A 75 kg indoor robot feels knocks through a sliding front bumper. This part carries the bumper on its slide rod and works two switches as it is pushed back.

Datum: the rod's axis at this part's rear face; x back, y sideways, z up.
- Rod: 12 mm, its end tapped M6, at the datum
- M6 shoulder screws at y ±40 seat on the rear face and thread into the bumper's bosses in front; the bumper also bears at y ±68
- Rubber buffers, 20 mm across, 5 mm behind at y ±21; total travel 12 mm
- Switch rollers, 4.8 mm across and 3 wide, rest at x 52.3, y ±60.4, z 20.8. Each must switch (2 mm inward) after about 3 mm of travel, and never go in past 2.8 mm
- Blow: 3.4 J, taken up in about 7 mm of rubber
- A plate lies 34 mm above
- 2,000 a year

The switches sit well behind the bumper and must survive every blow, so the bar pushes them sideways instead of head-on. It's a web with two wings bent back and a flange along its foot bent forward, in 3 mm S355, laser cut and folded.

Each wing's inner edge starts with a 45 degree ramp, which moves the roller in as the bar moves back. It then runs on as a straight land at y 60.4. That holds the roller 2.4 mm in, however far the bar travels. Tumbling smooths the edge for the roller.

The web is 152 mm wide, to back the bumper at y ±68, and about 30 mm high. A blow in the middle averages 3.4 J / 7 mm = 490 N and peaks near twice that. If the bosses at 40 pass it on, the lever to the buffers at 21 is 19 mm. At the middle hole, where 24 mm of height is left, that would make about 260 MPa in a flat web, under the 355 of the steel. A blow on one corner comes in at the web's end, 47 mm outside a buffer. There 980 N makes 46 N m, which in a flat section of 30 x 3 mm would be about 1000 MPa: the bar would bend for good, and would at half that force. So the web has a flange along its whole foot, folded forward to stand 15 mm before the front face, where the bumper leaves 24 mm. It raises the section modulus from 45 to about 185 mm³, allowing for the way an L bends askew, and 46 N m / 185 mm³ = 250 MPa, under the 355. Blows at the web's ends and on one corner remain to be tested, together with the rod, which has to hold the bar square.

The model, in build123d:

```python
"""Bumper bar. Carries the bumper on its rod. A ramp on each wing lifts a switch's roller onto a land, so that no blow can crush the switch. The brief's datum lies at (-236, 0, 66) here."""

import math
from build123d import *

BASE_Z, BASE_T = 100, 5
GUIDE_Y = 40
GUIDE_Z = 66
GUIDE_L = 30
BUMPER_TAB_X = -211
GUIDE_X = BUMPER_TAB_X + BASE_T - GUIDE_L  # the back of the bumper's bar
BAR_T, BAR_HALF, BAR_FOOT = 3, 76, 52
BAR_FLANGE = 15  # how far the foot's flange stands before the web
BUMPER_SWITCH, BUMPER_SPACER, BUMPER_SLACK = (-190, 46), 10, 0.3
SWITCH_HINGE = Vector(-8.6, 7.6)
SWITCH_REACH = (16, 3.4)
SWITCH_LIFT = 12.5
SWITCH_ROLLER = 4.8
SWITCH_T = 6.4
SWITCH_PRESS = 9


def outline(*corners):
    """A flat polygon; a corner's third number rounds it."""
    with BuildSketch() as sketch:
        Polygon(*[corner[:2] for corner in corners], align=None)
        for x, y, radius in (corner for corner in corners if len(corner) > 2):
            fillet(sketch.vertices().sort_by_distance((x, y, 0))[0], radius)
    return sketch.face()


def block(plane, corners, start, end):
    return Solid.extrude(plane.offset(start) * outline(*corners), plane.z_dir * (end - start))


def inside_radius(thickness):
    return 1.5 * thickness if thickness > 4 else thickness


def bend(root, start, end, thickness):
    """Adds a square bend along x of the root: the sheet runs on along y and folds toward z. Gives the plane of the flange's inside."""
    r = inside_radius(thickness)
    with BuildSketch(Plane(root.from_local_coords((start, 0, r)), root.y_dir, root.x_dir)) as section:
        Circle(r + thickness)
        Circle(r, mode=Mode.SUBTRACT)
        Rectangle(3 * r, 3 * r, align=(Align.MIN, Align.MAX), mode=Mode.INTERSECT)
    extrude(section.sketch, end - start, dir=root.x_dir)
    return Plane(root.from_local_coords((0, r, r)), root.x_dir, -root.y_dir)


def fold_line(point, out, up, thickness):
    """The root of a bend whose flange has its outer face at the point."""
    return Plane(Vector(point) - Vector(out) * (inside_radius(thickness) + thickness), Vector(out).cross(Vector(up)), up)


def roller_at(pressed=0):
    return SWITCH_HINGE + Vector(*SWITCH_REACH).rotate(Axis.Z, SWITCH_LIFT - pressed)


UP = (0, 0, 1)
ASTERN = (1, 0, 0)
DOWN = (0, 0, -1)
AHEAD = (-1, 0, 0)

top, roller = BASE_Z - BUMPER_SPACER - (SWITCH_T - BAR_T) / 2, Vector(BUMPER_SWITCH) + roller_at()
land = BUMPER_SWITCH[1] + roller_at(SWITCH_PRESS).Y + SWITCH_ROLLER / 2
ramp = roller.X - SWITCH_ROLLER / math.sqrt(2) - BUMPER_SLACK
with BuildPart() as bar:
    with BuildSketch(Plane.YZ.offset(GUIDE_X - BAR_T)) as web:
        add(outline((-BAR_HALF, BAR_FOOT + 2 * BAR_T), (BAR_HALF, BAR_FOOT + 2 * BAR_T), (BAR_HALF, top - 2 * BAR_T), (-BAR_HALF, top - 2 * BAR_T)))
        with Locations((0, GUIDE_Z)), GridLocations(GUIDE_Y, 0, 3, 1):
            Circle(3.2, mode=Mode.SUBTRACT)
    extrude(web.sketch, BAR_T)
    # the flange along the foot stiffens the web against a blow on one corner
    bend(fold_line((GUIDE_X - BAR_T, 0, BAR_FOOT), DOWN, AHEAD, BAR_T), -BAR_HALF, BAR_HALF, BAR_T)
    start, tip = GUIDE_X - 2 * BAR_T, GUIDE_X - BAR_T - BAR_FLANGE
    add(block(Plane.XY, [(start, -BAR_HALF), (start, BAR_HALF), (tip, BAR_HALF, 4), (tip, -BAR_HALF, 4)], BAR_FOOT, BAR_FOOT + BAR_T))
    for side in (-1, 1):
        bend(fold_line((GUIDE_X, 0, top), UP, ASTERN, BAR_T), *sorted((side * land, side * BAR_HALF)), BAR_T)
        wing = [(GUIDE_X + BAR_T, land), (ramp, land, 1), (ramp + 6, land + 6, 1), (ramp + 6, BAR_HALF, 3), (GUIDE_X + BAR_T, BAR_HALF)]
        add(block(Plane.XY, [(x, side * y, *radius) for x, y, *radius in wing], top - BAR_T, top))

result = bar.part
```
